This is the pillar between a stove's base and its firebox, and combustion air reaches the firebox through it. Take the centreline, the plane of the firebox's front and the top of the base as zero, in mm. The base is 2.5 thick, with slots 26.5 × 2.5 at x ±76, y 40, and at x ±164, y 130 and 400. The firebox's flat underside lies at height 245 and has M6 studs at x ±147, y 180 and 420, whose nuts must be reached from behind. A 9.5 air lever, its axis 7.75 below that underside, pivots at y 197 and must be stopped 22° to either side of straight ahead. A rear cover, 322 × 242, is held by four 4.8 tapping screws on a 302 × 180 pattern, in a plane at y 496. The firebox weighs about 115 kg and may carry 300 N more. Yearly need: 2,000.

Air, nuts and cover all call for an open back, so the column is a folded wall and not a closed tube. It is 2 mm S235, laser-cut, folded, welded to the base and painted. The load is small: 1,430 N on some 2,500 mm² of wall is 0.6 MPa.

The outline is 330 × 457, with the front corners cut by 37.5. Returns 25 wide stiffen the rear edges and take the cover's screws in 3.8 pilot holes.

At the top, two flanges 32 wide and 300 long turn inward under the firebox. Their 9 mm holes leave play for welded studs, and reliefs free the ends of the bends.

The lever crosses the front wall 158 ahead of its pivot. A slot reaching 158 × tan 22° + 5.1 = 69 to either side lets its own ends act as the stops. Six tabs, 26 wide and as long as the base is thick, locate the column for welding.

CAD program (OpenSCAD, mm):

```openscad
// Column.

$fn = 96;
eps = 0.01;

DUCT_T = 3;
SHEET_T = 2;
PILOT_D = 3.8;
PLINTH_T = 2.5;
PLINTH_TOP = 40;
COLUMN_W = 330;
COLUMN_D = 457;
COLUMN_CORNER = 37.5;
COLUMN_Y = 39;
TAB_W = 26;
TAB_X = 76;
TAB_YS = [130, 400];
// the column's rear and top flanges
RETURN_W = 25;
SEAT_W = 32;
SEAT_YS = [150, 450];
STUD_X = 147;
STUD_YS = [180, 420];
STUD_HOLE = 9;
COVER_SCREWS = [302, 180];
BODY_Z = 285;
COLUMN_H = BODY_Z - PLINTH_TOP;
LEVER_D = 9.5;
LEVER_SWING = 22;
PIVOT_Y = 197;
LEVER_SLOT = (PIVOT_Y - COLUMN_Y) * tan(LEVER_SWING) + LEVER_D / 2 / cos(LEVER_SWING);

w = COLUMN_W / 2;
c = COLUMN_CORNER;
t = SHEET_T;
back = COLUMN_Y + COLUMN_D;
half = [[w - c, COLUMN_Y], [w, COLUMN_Y + c], [w, back]];
y0 = SEAT_YS[0];
y1 = SEAT_YS[1];
slot_h = DUCT_T + LEVER_D + 1.5;

// centred in x and y, standing on z = 0
module box(x, y, z) {
    translate([-x / 2, -y / 2, 0]) cube([x, y, z]);
}

module outline() {
    polygon(concat([for (i = [2:-1:0]) [-half[i][0], half[i][1]]], half));
}

module shell() {
    difference() {
        linear_extrude(COLUMN_H)
            difference() {
                offset(r = 2 * t) offset(delta = -2 * t) outline();
                offset(r = t) offset(delta = -2 * t) outline();
            }
        // open back between the rear flanges
        translate([0, back, -eps])
            box(2 * (w - RETURN_W), 4 * t, COLUMN_H + 2 * eps);
        // bend reliefs
        translate([0, (y0 + y1) / 2, COLUMN_H - 3 * t])
            box(COLUMN_W + 2 * eps, y1 - y0 + 2 * t, 3 * t + eps);
    }
}

// points of a quarter bend, from angle a0 to a1
function bend(r, a0, a1) = [
    for (i = [0:24])
        let (a = a0 + (a1 - a0) * i / 24)
        [w - 2 * t + r * cos(a), COLUMN_H - 2 * t + r * sin(a)]
];

// flanges under the firebox
module seat() {
    translate([0, y1, 0])
        rotate([90, 0, 0])
            linear_extrude(y1 - y0)
                polygon(concat(
                    [[w, COLUMN_H - 3 * t - eps]],
                    bend(2 * t, 0, 90),
                    [[w - SEAT_W, COLUMN_H], [w - SEAT_W, COLUMN_H - t]],
                    bend(t, 90, 0),
                    [[w - t, COLUMN_H - 3 * t - eps]]
                ));
}

module front_tabs() {
    for (x = [-TAB_X, TAB_X])
        translate([x, COLUMN_Y + t / 2, -PLINTH_T])
            box(TAB_W, t, PLINTH_T + eps);
}

module side_tabs() {
    for (s = [-1, 1], y = TAB_YS)
        translate([s * (w - t / 2), y, -PLINTH_T])
            box(t, TAB_W, PLINTH_T + eps);
}

module stud_holes() {
    for (x = [-STUD_X, STUD_X], y = STUD_YS)
        translate([x, y, COLUMN_H - t - eps])
            cylinder(d = STUD_HOLE, h = t + 2 * eps);
}

module cover_holes() {
    for (i = [-1, 1], j = [-1, 1])
        translate([i * COVER_SCREWS[0] / 2, back + eps, COLUMN_H / 2 + j * COVER_SCREWS[1] / 2])
            rotate([90, 0, 0])
                cylinder(d = PILOT_D, h = t + 2 * eps);
}

module column() {
    difference() {
        union() {
            shell();
            seat();
            mirror([1, 0, 0]) seat();
            front_tabs();
            side_tabs();
        }
        // its ends stop the air lever
        translate([0, COLUMN_Y, COLUMN_H - slot_h])
            box(2 * LEVER_SLOT, 4 * t, slot_h + eps);
        stud_holes();
        cover_holes();
    }
}

column();
```
